Design the handle of a drawer in a benchtop dental unit.
- It mounts on the drawer's flat steel front, 2 mm thick, through two 3.4 mm holes, 110 mm apart and 104 mm above the front's foot. The back of the front can be reached for nuts.
- The fingers of one hand, possibly gloved, must get behind it from below.
- Normal force is below 20 N. A careless tug reaches 100 N, straight out.
- It may stand out 45 mm at most, as bench depth is short.
- It is wiped clean of resin, and no edge may cut.
- 400 a year.

A strip bent into a hook gives the fingers a long edge without a moulding or casting. It is 1.5 mm DC01 steel, laser cut, tumbled flat, bent twice and powder coated.

A 16 mm flange lies on the drawer front. From its top the strip runs out 17 mm, then turns down and outward for 32 mm at 30° from upright. The tip stands 33 mm from the front and leaves about 32 mm for the fingers, while the closed top keeps drips off them.

The pull is 152 mm wide and narrows to 136 mm at the tip, with rounded corners. A 100 N tug at the tip acts 28 mm below the bends: 2,800 / (152 x 1.5² / 6) = 49 MPa.

Two M3 studs are pressed into the flange, so no screw head shows. They go in after tumbling, which would batter their threads, and before the grip is bent, since it would then cover them. Their threads are masked for the coat.

The part in CadQuery (millimetres):

```python
"""Pull."""

from math import radians, tan
import cadquery as cq

SHEET = 1.5
PULL_Z, PULL_HALF, PULL_TIP_HALF, PULL_TOP, PULL_FACE, PULL_TILT = 114, 76, 68, 17, 32, 30
PULL_FLANGE, PULL_STUD_X = 16, 55


def slope(angle):
    return tan(radians(angle))


SIDES = (-1, 1)
PULL_STUDS = [(s * PULL_STUD_X, PULL_Z - PULL_FLANGE + 6) for s in SIDES]


def bends(*points):
    """The edges along the sheet's bends, by their places in the section."""
    first, second = [cq.selectors.NearestToPointSelector((0, y, z)) for y, z in points]
    return first + second


face = cq.Plane(origin=(0, -PULL_TOP, PULL_Z), xDir=(1, 0, 0), normal=(0, -1, slope(PULL_TILT)))
tip = face.toWorldCoords((0, -PULL_FACE, 0))
tip_back = face.toWorldCoords((0, -PULL_FACE, -SHEET))

outside = [(0, PULL_Z), (-PULL_TOP, PULL_Z)]
inside = [
    (-SHEET, PULL_Z - SHEET),
    (-PULL_TOP + SHEET * slope((90 - PULL_TILT) / 2), PULL_Z - SHEET),
]

# A bent sheet
pull = (
    cq.Workplane("YZ")
    .workplane(offset=-PULL_HALF)
    .polyline(
        [(0, PULL_Z - PULL_FLANGE)]
        + outside
        + [(tip.y, tip.z), (tip_back.y, tip_back.z)]
        + inside[::-1]
        + [(-SHEET, PULL_Z - PULL_FLANGE)]
    )
    .close()
    .extrude(2 * PULL_HALF)
    .edges(bends(*outside))
    .fillet(2 * SHEET)
    .edges(bends(*inside))
    .fillet(SHEET)
)

grip = (
    cq.Sketch()
    .polygon([
        (-PULL_TIP_HALF, -PULL_FACE),
        (PULL_TIP_HALF, -PULL_FACE),
        (PULL_HALF, -2),
        (-PULL_HALF, -2),
        (-PULL_TIP_HALF, -PULL_FACE),
    ])
    .vertices("<Y")
    .fillet(4)
)
waste = (
    cq.Workplane(face)
    .center(0, -PULL_FACE / 2 - 2)
    .rect(3 * PULL_HALF, PULL_FACE)
    .extrude(-SHEET)
    .cut(cq.Workplane(face).placeSketch(grip).extrude(-SHEET))
)
pull = pull.cut(waste)

# its studs are pressed in before the grip is bent over them
pull = pull.cut(cq.Workplane("XZ").pushPoints(PULL_STUDS).circle(3 / 2).extrude(2 * SHEET))

result = pull
```
